In a robot's gear room a ball bearing, 42 mm outside and 15 mm bore, locates a shaft, and its outer ring has to be held in the housing. The ring's front face stands 0.1 mm proud of the housing, and that face is the datum. Three M4 threads lie around it at 27 mm radius, 120° apart, in a machined spot of 68 mm diameter. A gear turns in front: its 30 mm hub touches the inner ring, and its disc begins at 8 mm. The disc has three 9 mm holes at the same radius, through which a key can reach. Everything runs in oil at up to 80 °C. One is needed per arm, 1,000 a year.

Only 8 mm is free between bearing and gear, so a flat ring is the natural shape. I laser-cut it from 3 mm DC01 sheet; in oil it needs no coating. Button-head M4 screws stand 2.2 mm high, which leaves 2.8 mm to the turning disc.

The 38 mm hole lets the ring overlap the bearing's outer ring by 2 mm all round. It stays clear of the inner ring, and of the 30 mm hub by 4 mm. The outside is 64 mm, which leaves 2.75 mm of metal beyond the 4.5 mm screw holes and fits the 68 mm spot.

Because the bearing stands 0.1 mm proud, the screws press the plate on the bearing before it can meet the housing. They are driven through the gear's holes once gear, plate and bearing are already on the shaft.

The model, in FreeCAD:

```python
"""Idler retainer."""

import math
import FreeCAD as App
import Part
from FreeCAD import Vector

CLEARANCE = {3: 3.4, 4: 4.5, 5: 5.5, 6: 6.6, 8: 9, 10: 11, 12: 13.5, 16: 17.5}
RETAINER_T = 3
RETAINER_RIM = 11
RETAINER_ANGLES = (60, 180, 300)
IDLER_BEARING = (15, 42, 13)


def polar(r, angle):
    return r * math.cos(math.radians(angle)), r * math.sin(math.radians(angle))


def ring(r, angles):
    return [polar(r, a) for a in angles]


def sized(points, d):
    return [(*p, d) for p in points]


def retainer_screws(bearing):
    return ring(bearing[1] / 2 + 6, RETAINER_ANGLES)


def retainer(bearing):
    """It lies between bearing and wheel, and its screws are driven through the holes of the wheel."""
    r = bearing[1] / 2 + RETAINER_RIM
    holes = [(0, 0, bearing[1] - 4), *sized(retainer_screws(bearing), CLEARANCE[4])]
    plate = Part.makeCylinder(r, RETAINER_T)
    return plate.cut([Part.makeCylinder(d / 2, RETAINER_T + 2, Vector(u, v, -1)) for u, v, d in holes])


result = retainer(IDLER_BEARING)
Part.show(result)
```
